- Take 1.8 W from a processor to both side walls of a small closed plastic robot without a fan.
- Datum: middle of the processor's top; X forward, Z up. The chip is 14 x 14 mm.
- Filler on the chip: 2.5 mm as cut, to be squeezed to 1.8.
- Side walls, inside: Y ±23.1 at Z -0.8, straight to ±24.8 at Z -21.8. Filler there: 1 mm, squeezed to 0.75.
- Four bosses, 4.1 mm across, pass down at X -28 and 20.5, Y ±13.5. Ribs on them, facing down at Z 2.8, can stop this part.
- A socket, 7.6 x 5 mm, stands up to Z 6.1 at X -18.
- The chip's board reaches Y ±21.2 forward of X -3. There, buttons with their switches, and lights, fill the sides from Y ±17.6 outward, down to Z -2.5.
- Room: X -41 to 27, nothing below Z -20.
- It enters the upturned shell from its open side. 30,000 a year.

Plastic walls conduct poorly, so the heat must reach them over a large area. I use one sheet of 1 mm aluminium 5052-H32: a level plate over the chip and a skirt down each wall. It is blanked and pierced in one stroke, folded, then anodised black so that it also radiates.

The plate's underside lies at Z 1.8 and its top stops on the ribs, which sets the squeeze on the chip's filler. Holes of 4.4 mm pass the bosses, and an 11 x 9 mm window clears the socket.

The skirts lean out 4.6°, like the walls. Their fillers therefore meet the walls only as the part goes home, and are not scraped off. Each skirt hangs from a bend of 1.5 mm inside radius, behind X -4 only. From there it reaches forward under the buttons as a strip 15 mm high, so it gives the filler a length of 56 mm without touching them. The lower edge is at Z -19.

CAD program (CadQuery, mm):

```python
"""Heat spreader. It takes the processor's heat to both flanks of the shell.

The origin is the robot's, on the floor between its wheels; the brief's datum lies at X 6, Y 0, Z 52.8.
"""

from math import atan, cos, degrees, radians, sin, tan
import cadquery as cq

WALL = 1.8
HALF_WIDTH = 26.6
WAIST_Z, CREASE = 31, (24.9, 52)
BAND_LEAN = 8
PORT_X = -12
BOARD_T = 1.2
MAIN_Z = 50.4
MAIN_SCREWS = [(x, y) for x in (-22, 26.5) for y in (-13.5, 13.5)]
CHIP_H = 1.2
THERMAL_GAP = 1.8
SPREADER_X, SPREADER_HALF, SPREADER_T, SPREADER_R, SPREADER_WINDOW, SPREADER_HOLE = (-30, 30.2), 17.2, 1, 2, (11, 9), 4.4
SKIRT_X, SKIRT_L, SKIRT_NOTCH, SKIRT_BEND = 2, 19.5, 4.5, 1.5  # the skirts hang from the plate behind SKIRT_X, and reach forward under the buttons
WALL_PAD_GAP = 0.75
MAIN_TOP = MAIN_Z + BOARD_T
SPREADER_Z = MAIN_TOP + CHIP_H + THERMAL_GAP


def slope(angle):
    return tan(radians(angle))


def polar(centre, radius, angle):
    return centre[0] + radius * cos(radians(angle)), centre[1] + radius * sin(radians(angle))


def both(half):
    """An outline from its half on one side of the first axis."""
    return [*half, *((u, -v) for u, v in reversed(half) if v)]


def flank_y(z):
    """Half the width of the shell at height z."""
    if z > CREASE[1]:
        return CREASE[0] - (z - CREASE[1]) * slope(BAND_LEAN)
    return HALF_WIDTH + (CREASE[0] - HALF_WIDTH) * (z - WAIST_Z) / (CREASE[1] - WAIST_Z)


SKIRT_LEAN = degrees(atan((HALF_WIDTH - CREASE[0]) / (CREASE[1] - WAIST_Z)))
BEND_Z = SPREADER_Z - SKIRT_BEND
BEND_Y = flank_y(WAIST_Z) - WALL - (BEND_Z - WAIST_Z) * slope(SKIRT_LEAN) - (SKIRT_BEND + SPREADER_T + WALL_PAD_GAP) / cos(radians(SKIRT_LEAN))
BEND = (BEND_Y, BEND_Z)
SKIRT = cq.Plane(origin=(0, *polar(BEND, SKIRT_BEND, SKIRT_LEAN)), xDir=(1, 0, 0), normal=(0, *polar((0, 0), 1, SKIRT_LEAN)))  # the left one's inner face, Y down
PLATE_CORNERS = [(SKIRT_X, SPREADER_HALF), (SPREADER_X[1], SPREADER_HALF)]
SKIRT_CORNERS = [(SPREADER_X[0], SKIRT_L), (SPREADER_X[1], SKIRT_L), (SPREADER_X[1], SKIRT_NOTCH), (SKIRT_X, SKIRT_NOTCH)]

flank = (
    cq.Workplane(SKIRT)
    .polyline([(SPREADER_X[0], 0), *SKIRT_CORNERS, (SKIRT_X, 0)])
    .close()
    .extrude(SPREADER_T)
    .edges(cq.selectors.ParallelDirSelector(SKIRT.zDir))
    .filter(lambda e: SKIRT.toLocalCoords(e.Center()).y > 1)
    .fillet(SPREADER_R)
)
bend_middle = (SKIRT_LEAN + 90) / 2
bend = (
    cq.Workplane("YZ")
    .workplane(offset=SPREADER_X[0])
    .moveTo(*polar(BEND, SKIRT_BEND, SKIRT_LEAN))
    .lineTo(*polar(BEND, SKIRT_BEND + SPREADER_T, SKIRT_LEAN))
    .threePointArc(polar(BEND, SKIRT_BEND + SPREADER_T, bend_middle), polar(BEND, SKIRT_BEND + SPREADER_T, 90))
    .lineTo(*polar(BEND, SKIRT_BEND, 90))
    .threePointArc(polar(BEND, SKIRT_BEND, bend_middle), polar(BEND, SKIRT_BEND, SKIRT_LEAN))
    .close()
    .extrude(SKIRT_X - SPREADER_X[0])
)
skirt = flank.union(bend)

window = cq.Sketch().rect(*SPREADER_WINDOW).vertices().fillet(1)
spreader = (
    cq.Workplane("XY")
    .workplane(offset=SPREADER_Z)
    .polyline(both([(SPREADER_X[0], BEND_Y), (SKIRT_X, BEND_Y), *PLATE_CORNERS]))
    .close()
    .extrude(SPREADER_T)
    .edges("|Z")
    .filter(lambda e: abs(e.Center().y) < BEND_Y - 1)
    .fillet(SPREADER_R)
    .faces(">Z")
    .workplane(origin=(PORT_X, 0, 0))
    .placeSketch(window)
    .cutThruAll()
    .faces(">Z")
    .workplane(origin=(0, 0, 0))
    .pushPoints(MAIN_SCREWS)
    .hole(SPREADER_HOLE)
    .union(skirt)
    .union(skirt.mirror("XZ"))
)

result = spreader
```
